Closes the top and front of a low floor vehicle over its drive unit, and carries an emergency stop. Measured back from the front face (x), up from the floor (z) and from the middle (y), in mm:

- Two side walls carry it, 480 apart inside and 488 outside. Their edges run level at z 303, slope at 60° from x 55 to x 2, z 211, then drop straight down.
- Cross members at z 303 have M4 threads at x 85 and 651, y 0 and ±200. Between them, x 100 to 635 is unsupported.
- Screw heads below reach z 298.
- The next cover starts at x 662.5.
- A scanner looks out below z 174.
- The stop needs a 22.3 hole, square to the slope, at x 23, z 251, y 110.
- A hand may lean on it with 200 N.
- Indoors; 40 a year.

The cover has to follow the walls' edges, carry a hand and stay clear of the screw heads 5 mm below it. I take 2 mm S235, laser-cut and bent twice, by 30° and 60°, with an inside radius of 3 mm. At 40 a year that needs no tool.

As a plate on four edges it sinks by about 0.0128 × 200 × 480² / 154,000 = 3.8 mm, so it does not touch the heads.

It is 487 mm wide, half a millimetre inside each wall's outer face, and ends 1 mm before the next cover. The front drops to z 174 and stops there, which leaves the scanner's view open. Six 5.5 mm holes take the M4 screws; the extra room absorbs errors in the threads' places. The stop's hole is cut in the flat blank with the others. Hands meet the open edges, so they are broken before the powder coat.

CAD program (CadQuery, mm):

```python
"""Front cover. x = 0 lies 775 behind the front face, which is at x = -775; z = 0 is the floor."""

import math
import cadquery as cq

NEAR = (0, -1, 0)
CLEAR = {3: 3.4, 4: 4.5, 5: 5.5, 6: 6.6, 8: 9, 10: 11}  # ISO 273, medium
HALF_LENGTH = 775
DECK = 305
NOSE, SLOPE = 54, 60  # run and angle of the sloping ends
SHOULDER = DECK - NOSE * math.tan(math.radians(SLOPE))
WALL_Y = 240
WALL_T = 4
SKIN_Y = WALL_Y + WALL_T
COVER_T, COVER_R, COVER_GAP = 2, 3, 1
COVER_HALF = SKIN_Y - COVER_GAP / 2
SCAN_HIGH = 174
BULKHEAD_XS = (-140, 340)
FLANGE_ROWS = (16, 38)  # cover screws, from the bulkhead's web
SEAM_XS = (BULKHEAD_XS[0] + sum(FLANGE_ROWS) / 2, BULKHEAD_XS[1] - sum(FLANGE_ROWS) / 2)
COVER_SCREW_YS = (-200, 0, 200)
DECK_BAR_X = -690
FRONT_STOP_Y, FRONT_STOP_S = 110, 62  # second emergency stop, across and down the front slope
CONTROL_HOLE = 22.3


def end_line(offset, side=1):
    """Knee and shoulder of a sloping end, offset outward from the covers."""
    return [(side * (HALF_LENGTH - NOSE + offset * math.tan(math.radians(SLOPE / 2))), DECK + offset),
            (side * (HALF_LENGTH + offset), SHOULDER + offset * math.tan(math.radians(45 - SLOPE / 2)))]


SLOPE_OUT = (math.sin(math.radians(SLOPE)), 0, math.cos(math.radians(SLOPE)))
FRONT_STOP = cq.Plane(
    origin=(NOSE - HALF_LENGTH - FRONT_STOP_S * SLOPE_OUT[2], FRONT_STOP_Y, DECK - FRONT_STOP_S * SLOPE_OUT[0]),
    xDir=NEAR,
    normal=(-SLOPE_OUT[0], 0, SLOPE_OUT[2]),
)
FRONT_COVER_SCREWS = [(x, y) for x in (DECK_BAR_X, BULKHEAD_XS[0] + FLANGE_ROWS[0]) for y in COVER_SCREW_YS]

# bent sheet: up the outer face, back along the inner one
outer = end_line(0, -1)
inner = end_line(-COVER_T, -1)
rear_x = SEAM_XS[0] - COVER_GAP / 2
cover = (
    cq.Workplane("XZ")
    .polyline([
        (-HALF_LENGTH, SCAN_HIGH), *outer[::-1], (rear_x, DECK),
        (rear_x, DECK - COVER_T), *inner, (-HALF_LENGTH + COVER_T, SCAN_HIGH),
    ])
    .close()
    .extrude(COVER_HALF, both=True)
)
for bends, radius in ((outer, COVER_R + COVER_T), (inner, COVER_R)):
    for x, z in bends:
        cover = cover.edges(cq.selectors.NearestToPointSelector((x, 0, z))).fillet(radius)

screw_holes = (
    cq.Workplane("XY", origin=(0, 0, DECK))
    .pushPoints(FRONT_COVER_SCREWS)
    .circle(CLEAR[5] / 2)
    .extrude(-COVER_T)
)
stop_hole = cq.Workplane(FRONT_STOP).circle(CONTROL_HOLE / 2).extrude(-COVER_T)

result = cover.cut(screw_holes).cut(stop_hole)
```
